- Function: holds the lower end of the ball screw in a dip coater's lift, and carries brake and lower stop.
- Datum: the screw's axis.
- Housing: a milled groove 33.05 mm wide, its floor 32 mm behind the axis. Two M4 screws come through it at ±10 mm, on one level, and reach 7 mm in.
- Bearing: 6 × 19 × 6 mm, fixed on the screw. The screw hangs from above and grows with heat, so this ring must be free to move along.
- Brake, below: flange 37 mm across, three M3 screws on a 31 mm circle, one of them at the front, reaching 6 mm in.
- Stop, above: a rubber ring 24 mm across, around the screw.
- Room: a sealing strip runs 24 mm in front; 35 mm is free in width there.
- Load: up to 350 N down on the ring: the motor stalls at 300 N, and slider and sheet weigh 50 N.
- 24 a year.

If the bearing sits out of line with the guide rail, the nut binds near the bottom of travel. So the bore is placed within 0.04 mm of the foot and one side, the two faces that the groove locates. Outline, bore and brake holes are milled in one set-up from 6061-T6.

The block is 33 mm wide, a close fit in the groove, and reaches from 32 mm behind the axis to 19 mm in front, 5 mm short of the strip.

The 19 mm bore runs through without a shoulder, so the outer ring can float. A recess 24.6 mm across and 1 mm deep centres the rubber ring.

It is 14 mm high, with the foot's threads at half height. A stop at 350 N tries to tip it about its lower edge: 350 × 32/7 = 1,600 N, or 800 N on each M4 screw. A thinner block would load them more.

CAD program (OpenSCAD, mm):

```openscad
// Tail block.

$fn = 96;

SEAT = 32;
STEM_W = 33;
BUMPER_SEAT_D = 24.6;
BUMPER_SEAT = 1;
TAIL_BEARING = [6, 19, 6, 10.2];
TAIL_H = 14;
TAIL_FRONT = -19;
TAIL_SCREW_X = 10;
BRAKE_PCD = 31;
BRAKE_ANGLES = [30, 150, 270];
M4_PITCH = 0.7;
LEAD_IN = 0.5;
BOTH = [-1, 1];
eps = 0.01;

// A blind tapped hole, from its mouth at the origin up along z.
module tapped(m, depth, pitch) {
    translate([0, 0, -eps]) cylinder(d = m, h = depth + eps);
    cylinder(d = m - pitch, h = depth + 2 * pitch);
}

// A rectangle from x[0] to x[1] and from y[0] to y[1].
module span(x, y, r) {
    offset(r = r) offset(delta = -r)
        translate([x[0], y[0]]) square([x[1] - x[0], y[1] - y[0]]);
}

module bearing_bore() {
    // the outer ring floats in this bore
    translate([0, 0, -eps]) cylinder(d = TAIL_BEARING[1], h = TAIL_H + 2 * eps);
    translate([0, 0, TAIL_H - BUMPER_SEAT]) cylinder(d = BUMPER_SEAT_D, h = BUMPER_SEAT + eps);
    translate([0, 0, -eps])
        cylinder(r1 = TAIL_BEARING[1] / 2 + LEAD_IN + eps, r2 = TAIL_BEARING[1] / 2 - eps, h = LEAD_IN + 2 * eps);
}

module foot_holes() {
    for (s = BOTH)
        translate([s * TAIL_SCREW_X, SEAT, TAIL_H / 2]) rotate([90, 0, 0]) tapped(4, 9, M4_PITCH);
}

module brake_holes() {
    for (a = BRAKE_ANGLES)
        rotate([0, 0, a]) translate([BRAKE_PCD / 2, 0, -eps]) cylinder(d = 3, h = TAIL_H + 2 * eps);
}

difference() {
    linear_extrude(TAIL_H) span([-STEM_W / 2, STEM_W / 2], [TAIL_FRONT, SEAT], 1);
    bearing_bore();
    foot_holes();
    brake_holes();
}
```
